A sampling arm's hollow mast turns ±170° on this part, which joins it to the lift motor that hangs below and turns with it. Measured up from the motor's face (22 mm pilot, four M3 threads on a 31 mm square), two bearings 20 × 32 × 7 with an 8 mm spacer between them start at 14 mm, a belt pulley of 20 mm bore fills 36 to 56, and there the mast begins, 15 mm inside, with M3 screws through both sides at 73. The motor's 6 mm screw runs up the middle; a fixed 4 mm stop pin stands 30.5 mm off the axis, from 1 to 21 mm up, opposite the arm at mid-turn and then in line with the mast's screws, and must be struck just beyond either end of the turn. The arm brings 1.8 N m of bending and the belt up to 1.4 N m.

Everything here shares one axis, so the hub is a single turned piece of aluminium. Bearing seat, mast spigot and bore are cut in one chucking and run true to each other.

From the bottom up it steps down in diameter, so that it slides up through the bearings, and pulley and mast drop on from above. A 54 mm flange takes the motor, whose pilot sits in a 22.1 mm recess. A 23.5 mm shoulder carries the lower bearing's inner ring without touching its seal. The 20 mm seat runs on through the pulley, and a spigot of 14.94 mm enters the mast for 26 mm.

The bore is 7.5 mm, which leaves 0.75 mm round the screw. The spigot is weakest at its 3 mm cross hole: 1.8 N m / 209 mm³ is 9 MPa, which is little.

The flange clears the fixed pin by 1.5 mm. A 3.5 mm hole in its rim, 8 deep, takes a pin that strikes it; 1.4 N m there means 46 N.

The part in build123d (millimetres):

```python
"""Hub."""

from build123d import *

CLEAR = {3: 3.4, 4: 4.5, 5: 5.5, 6: 6.6}  # ISO 273 medium
LEAD_IN = 0.5
NEMA_HOLES = 31
PILOT_BORE = 22.1
SHAFT_Z = 788
CARRIAGE_T = 24
CARRIAGE_TOP = SHAFT_Z + CARRIAGE_T / 2
HUB_BEARING = (20, 32, 7, 23.8, 28.2)  # 6804
SPACER_L = 8
FLANGE_D = 54
FLANGE_T = 6
FLANGE_Z = 764
HUB_SHOULDER = 23.5
HUB_BORE = 7.5
HUB_PIN_D = 3.5
PIN_SEAT = 8
MAST_Z = 820
SPIGOT_L = 26
MAST_SCREW_Z = 837
LOWER_BEARING_Z = CARRIAGE_TOP - 2 * HUB_BEARING[2] - SPACER_L
MAST_BORE = 15
DOWN = (0, 0, -1)
RIGHT = (1, 0, 0)
BACK = (0, 1, 0)
HANGS = (Align.CENTER, Align.CENTER, Align.MAX)
CUT = Mode.SUBTRACT


def facing(point, way, across=None):
    """A place whose z axis points that way."""
    return Location(Plane(point, x_dir=across or (BACK if abs(way[0]) == 1 else RIGHT), z_dir=way))


def level(points, z):
    return [(x, y, z) for x, y in points]


def square(side, x=0, y=0):
    return [(x + u * side / 2, y + v * side / 2) for u in (-1, 1) for v in (-1, 1)]


def outline(*corners, on=Plane.XY):
    """A closed sketch through corners (u, v) or (u, v, radius)."""
    with BuildSketch(on) as sketch:
        Polygon(*[c[:2] for c in corners], align=None)
        for corner in corners:
            if len(corner) == 3 and corner[2]:
                fillet(sketch.vertices().sort_by_distance((*corner[:2], 0))[0], corner[2])
    return sketch.sketch


def profile(*corners):
    """Half the section of a turned piece, as (radius, z)."""
    return outline(*corners, on=Plane.XZ)


def holes(points, way, d, depth):
    """Holes in a face that looks that way."""
    with Locations(*[facing(p, way) for p in points]):
        Cylinder(d / 2, depth, align=HANGS, mode=CUT)


seat, shoulder, mast, c = HUB_BEARING[0] / 2, LOWER_BEARING_Z - FLANGE_Z, MAST_Z - FLANGE_Z, LEAD_IN
spigot, top, r = MAST_BORE / 2 - 0.03, MAST_Z + SPIGOT_L - FLANGE_Z, FLANGE_D / 2
with BuildPart() as part:
    revolve(profile((PILOT_BORE / 2 + c, 0), (r - c, 0), (r, c), (r, FLANGE_T), (HUB_SHOULDER / 2, FLANGE_T), (HUB_SHOULDER / 2, shoulder), (seat, shoulder), (seat, mast - c), (seat - c, mast),
                    (spigot, mast), (spigot, top - c), (spigot - c, top), (HUB_BORE / 2, top), (HUB_BORE / 2, 2.5), (PILOT_BORE / 2, 2.5), (PILOT_BORE / 2, c)), Axis.Z)
    holes(level(square(NEMA_HOLES), 0), DOWN, CLEAR[3], FLANGE_T)
    holes([(spigot, 0, MAST_SCREW_Z - FLANGE_Z)], RIGHT, 3, MAST_BORE)
    holes([(r, 0, FLANGE_T / 2)], RIGHT, HUB_PIN_D, PIN_SEAT)

result = part.part
```
